Inside the soft tip of a prosthetic thumb we need a hard core, 200 a year. Two fingers press on the thumb's pad together, so the core must back the middle of this broad pad. Origin at the thumb's outer joint, X to the tip, Z to the back, in mm.

A steel tang enters from the joint: 6.4 wide, 4.4 high, ending at X 15, with fillets of 1.6 at its shoulder (X 6.2) and a 1.55 cross hole at X 11.5. The soft cover starts at X 6.2 and is 37 long from the origin, 14.2 wide at the root, 21 at the pad and 11.4 high. Its middle line is straight to X 13, then curves back by 20° on R26. It must not pull off in use, but a clinic replaces it by hand. A 25 N knock can strike 28 along. Washing and sweat.

The core follows the cover's curved middle line, which makes it an easy shape to sinter and an awkward one to cut; PA12 is stiff enough. It runs from 6.2 to 30 mm along that line and stops short of the rounded end, which stays soft. But for one groove it keeps at least 9.8 mm of width, to back the pad's middle, while its height falls from 8.2 to 3.2 mm to leave depth for the cover.

The socket is 6.7 × 4.7 mm, an easy push over the tang, and its mouth flares to clear the fillets. A 1.5 mm spring pin crosses both. A groove 2 mm long runs all round, just beyond the socket, and a bead in the cover snaps into it. The groove's section is 7.6 × 4.9 mm with corners of 1.4, which leave it a modulus of 27 mm³; the knock bends it with 25 × 11.2 = 280 N mm, or 10 MPa.

CAD program (build123d, mm):

```python
"""Thumb end segment."""

import functools
import math
from build123d import *

SIDE_PLAY = 0.3  # beyond the tang's end
SLIP = 0.15
SMALL_PIN = 1.5
CROSS_PIN_LENGTH = 10
TONGUE_W = 6.4
TANG_END = 15
TANG_H = 4.4
TANG_PIN_X = 11.5
TANG_FLARE = 1.3
TIP_BEND = 26
TIPS = {"tip": (34.5, 14.2, 11.4, TIP_BEND), "long": (39, 14.2, 11.4, TIP_BEND), "little": (33, 12.8, 11, TIP_BEND),
        "thumb": (37, 14.2, 11.4, -20)}  # the thumb's curves back, and turns its pad to the fingers'
THUMB_CORE_W = 9.8
TIP_FROM = 6.2
TIP_BEND_AT = 13
TIP_BEND_R = 26
CORE_ROWS = [(TIP_FROM, 10.2, -4.1, 4.1, 2.2), (16, 9.8, -3.7, 3.7, 2.2), (23, 8, -2, 3.2, 1.8), (30, 5.5, -0.6, 2.6, 1.3)]  # along the spine, width, bottom, top, corner
NECK_ROW, NECK_LENGTH = (16.8, 7.6, -2.3, 2.6, 1.4), 2  # the groove that keys the cover
ON_SIDE = Rot(90, 0, 0)  # lays the cross hole along Y


def tip_spine(s, bend):
    """The frame at s along a tip: straight, then bent toward the palm or away from it, then straight again."""
    bent = min(max(s - TIP_BEND_AT, 0), math.radians(abs(bend)) * TIP_BEND_R)
    start, r = min(s, TIP_BEND_AT), math.copysign(TIP_BEND_R, bend)
    return Pos(start, 0, -r) * Rot(0, math.degrees(bent / r), 0) * Pos(s - start - bent, 0, r)


@functools.cache
def core_body(kind):
    bend, least = TIPS[kind][3], THUMB_CORE_W * (kind == "thumb")
    with BuildPart() as core:
        for s, width, low, high, corner in CORE_ROWS:
            with BuildSketch(Plane(tip_spine(s, bend) * Plane.YZ.location)):
                with Locations((0, (low + high) / 2)):
                    RectangleRounded(max(width, least), high - low, corner)
        loft(ruled=True)
        s, width, low, high, corner = NECK_ROW
        with BuildSketch(Plane(tip_spine(s, bend) * Plane.YZ.location)):
            with Locations((0, (low + high) / 2)):
                Circle(width)
                RectangleRounded(width, high - low, corner, mode=Mode.SUBTRACT)
        extrude(amount=NECK_LENGTH, mode=Mode.SUBTRACT)
    return core.part


kind = "thumb"

half = [(TIP_FROM, -TANG_H / 2 - TANG_FLARE), (TIP_FROM + TANG_FLARE, -TANG_H / 2 - SLIP), (TANG_END + SIDE_PLAY, -TANG_H / 2 - SLIP)]
with BuildPart() as core:
    add(core_body(kind))
    with BuildSketch(Plane.XZ):  # socket for the tang, with a flared mouth
        Polygon(*half, *[(x, -z) for x, z in half[::-1]], align=None)
    extrude(amount=TONGUE_W / 2 + SLIP, both=True, mode=Mode.SUBTRACT)
    with Locations(Pos(TANG_PIN_X, 0, 0) * ON_SIDE):
        Cylinder(SMALL_PIN / 2, 2 * CROSS_PIN_LENGTH, mode=Mode.SUBTRACT)

result = core.part
```
